This conductor links the middle pole of a 400 V main breaker to the middle one of three busbars. It carries 1804 A continuously, at no more than 2.5 A/mm² anywhere.

Heights are from the cabinet's foot, depths forward from its rear face.

- Breaker terminal: level, 100 wide, top face at height 1310, depth 200 to 290; two M12 bolts 50 apart at depth 245.
- Its own busbar: 100 high, centred at 1685, rear face at depth 195; four M12 bolts on a 50 mm square.
- The lower busbar belongs to another phase: height 1450 to 1550, depth 195 to 205.
- The upper busbar starts at 1820.
- The conductors of the neighbouring poles are 100 wide and stand 130 to either side, centre to centre.

Keep at least 20 mm of air to every other phase. The cabinet stands indoors with natural cooling. One per substation, 40 a year.

The straight way up is blocked by the lower busbar, which is another phase, so the conductor has to pass behind it and then step forward.

I use copper flat bar, 100 x 10 mm. That gives 1804 / 1000 = 1.8 A/mm², and 1804 / 730 = 2.5 A/mm² across a pair of bolt holes. The 100 mm width matches the terminal and the busbar, and leaves 30 mm of air to the neighbouring poles.

The bar lies on the terminal, runs back to a depth of 140 mm and turns up. There it is 50 mm behind the lower busbar. Above that busbar it steps forward at 45° to lie on the rear of its own; at the step the gap is still about 44 mm. It ends flush with its busbar's top edge, 85 mm below the upper one.

Bending keeps it in one piece, with no joints between the two laps. The inside radius is 12 mm. It is drilled 13.5 mm for the M12 bolts and left bare.

CAD program (CadQuery, mm):

```python
"""Middle riser."""

from math import atan2, tan
import cadquery as cq

FLAG_T = 20
BUS_W = 100
BUS_T = 10
BUS_Y = -200
BUS_Z = [1500, 1685, 1870]
LAP = 50
BAR_HOLE = 13.5
ACB_BACK = -290
ACB_PADS = [1150, 1300]
ACB_PAD_L = 90
ACB_BOLT_Y = ACB_BACK + ACB_PAD_L / 2


def fold(points, t, r):
    """Section of a strip of thickness t, bent along the middle line through points with inside radius r."""
    radius = r + t / 2
    section = cq.Workplane("YZ")
    # up the left side of the line, then back down the other
    for returning, path in enumerate((points, points[::-1])):
        p = [cq.Vector(*q) for q in path]
        ways = [(b - a).normalized() for a, b in zip(p, p[1:])]
        lefts = [cq.Vector(-w.y, w.x) for w in ways]
        here = p[0] + lefts[0] * (t / 2)
        section = section.lineTo(here.x, here.y) if returning else section.moveTo(here.x, here.y)
        for corner, a, b, m, n in zip(p[1:], ways, ways[1:], lefts, lefts[1:]):
            angle = atan2(a.cross(b).z, a.dot(b))
            back, inward = radius * tan(abs(angle) / 2), radius if angle > 0 else -radius
            centre = corner - a * back + m * inward
            start, crown, end = (centre + v * (t / 2 - inward) for v in (m, (m + n).normalized(), n))
            section = section.lineTo(start.x, start.y).threePointArc((crown.x, crown.y), (end.x, end.y))
        here = p[-1] + lefts[-1] * (t / 2)
        section = section.lineTo(here.x, here.y)
    return section.close()


z = BUS_Z[1]

start, clear, lap = ACB_PADS[1] + (FLAG_T + BUS_T) / 2, BUS_Y + 60, BUS_Y + BUS_T
line = [(ACB_BOLT_Y - 35, start), (clear, start), (clear, z - 120), (lap, z - 70), (lap, z + BUS_W / 2)]

acb_holes = (
    cq.Workplane("XY", origin=(0, ACB_BOLT_Y, start))
    .rarray(LAP, 1, 2, 1)
    .circle(BAR_HOLE / 2)
    .extrude(BUS_T, both=True)
)
lap_holes = (
    cq.Workplane("XZ", origin=(0, lap, z))
    .rarray(LAP, LAP, 2, 2)
    .circle(BAR_HOLE / 2)
    .extrude(BUS_T, both=True)
)

result = fold(line, BUS_T, 12).extrude(BUS_W / 2, both=True).cut(acb_holes).cut(lap_holes)
```
